Two of these plates, 175 mm apart and 225 mm over their outsides, let an excavator's quick coupler pick up a log grapple; 400 are needed a year, for outdoor use in mud. Measured from the middle of the plate's foot, which stands on a 354 mm long adapter plate, the coupler's front pin seats 123 mm forward and 103 up in a seat 42 across entered from the middle, its rear pin 88 back and 108 up in a slot 48 wide entered from above, and its wedge needs a hollow of radius 28 centred 174 back and 80 up. Bolts with 28 mm washers stand up to 22.5 mm high under the foot at 125 each way, and one plate may have to lift the whole 6.7 kN of grapple and log.

The gap and outside width leave 25 mm for the plate. I cut it from S355 by laser, which gives the whole outline without tooling and welds readily to the adapter plate. A cut edge is too rough and tapered for the two pin seats, so the blank keeps stock there and they are milled to radii of 21 and 24.

The hook is the part that lifts. Behind its seat it is 33 mm deep. With 6.7 kN on one plate, 37.5 mm off that section's middle, bending would give 55 MPa in a straight bar. The hook curves round the seat, from a radius of 21 inside to 54 outside, which raises it to 79 at the seat; with 8 of tension that makes 87 MPa, far below yield.

Two notches in the foot, 34 wide and 25 high, clear the washers by 3 mm a side and the bolt ends by 2.5, so the bolts can stay where the adapter plate has them. A slot of 70 × 45 opens the middle of the plate.

The model, in CadQuery:

```python
"""Hook plate, drawn lying flat: x runs back from the middle of its foot, y up from the foot, and z through its thickness."""

import math
import cadquery as cq

HEAD_L = 354
BOLT_ROW = 125
HOOK_T = 25
HOOK_SEAT, HOOK_SLOT = (-123, 103, 21), (88, 108, 24)  # CW05 seats: along, height, radius
HOOK_HEEL, HOOK_SCOOP = (173, 46, 4), (174, 80, 28)  # the coupler's wedge enters the scoop
HOOK_LUG = [(172, 112, 3), (140, 114, 16), (121, 126, 8)]
HOOK_SHOULDER, HOOK_LOBE, HOOK_RAMP = (51, 106, 11), (5, 76, 62), (-110, 158, 77)
HOOK_BEAK = [(-112, 131, 7), (-124, 127, 18), (-135, 104, 42)]
HOOK_EYE = (1, 93, 70, 45)  # along, height, length, width
HOOK_NOTCH = (34, 25, 8)  # over a bolt's nut: width, height, radius


def outline(nodes):
    """A closed wire that runs anticlockwise from a corner round circles (x, y, r): r > 0 bulges, r < 0 is a hollow, (x, y) is a corner."""
    rings = [n if len(n) > 2 else (*n, 0) for n in nodes]
    wire = cq.Workplane("XY").moveTo(*nodes[0])
    for (ax, ay, ra), (bx, by, rb) in zip(rings, rings[1:] + rings[:1]):
        lean = (ra - rb) / math.hypot(bx - ax, by - ay)
        out = math.atan2(by - ay, bx - ax) - math.acos(lean)
        leave = (ax + ra * math.cos(out), ay + ra * math.sin(out))
        reach = (bx + rb * math.cos(out), by + rb * math.sin(out))
        if ra:
            wire = wire.tangentArcPoint(leave, relative=False)
        wire = wire.lineTo(*reach)
    return wire.close()


def hook_outline(stock):
    """From the foot over rear lug, slot, lobe and seat to the hook; stock is left in the hollows that the coupler bears on."""
    end, (notch_w, notch_h, notch_r) = HEAD_L / 2, HOOK_NOTCH
    hollow = lambda y, z, r: (y, z, -r)
    foot = []
    for y in (-BOLT_ROW, BOLT_ROW):
        foot += [(y - notch_w / 2, 0), *[hollow(y + s * (notch_w / 2 - notch_r), notch_h - notch_r, notch_r) for s in (-1, 1)], (y + notch_w / 2, 0)]
    slot, seat = (hollow(y, z, r - stock) for y, z, r in (HOOK_SLOT, HOOK_SEAT))
    return outline([(-end, 0), *foot, (end, 0), HOOK_HEEL, hollow(*HOOK_SCOOP), *HOOK_LUG, slot, HOOK_SHOULDER, HOOK_LOBE, hollow(*HOOK_RAMP), seat, *HOOK_BEAK])


stock = 0

result = (
    hook_outline(stock)
    .moveTo(*HOOK_EYE[:2])
    .slot2D(*HOOK_EYE[2:])
    .extrude(HOOK_T)
)
```
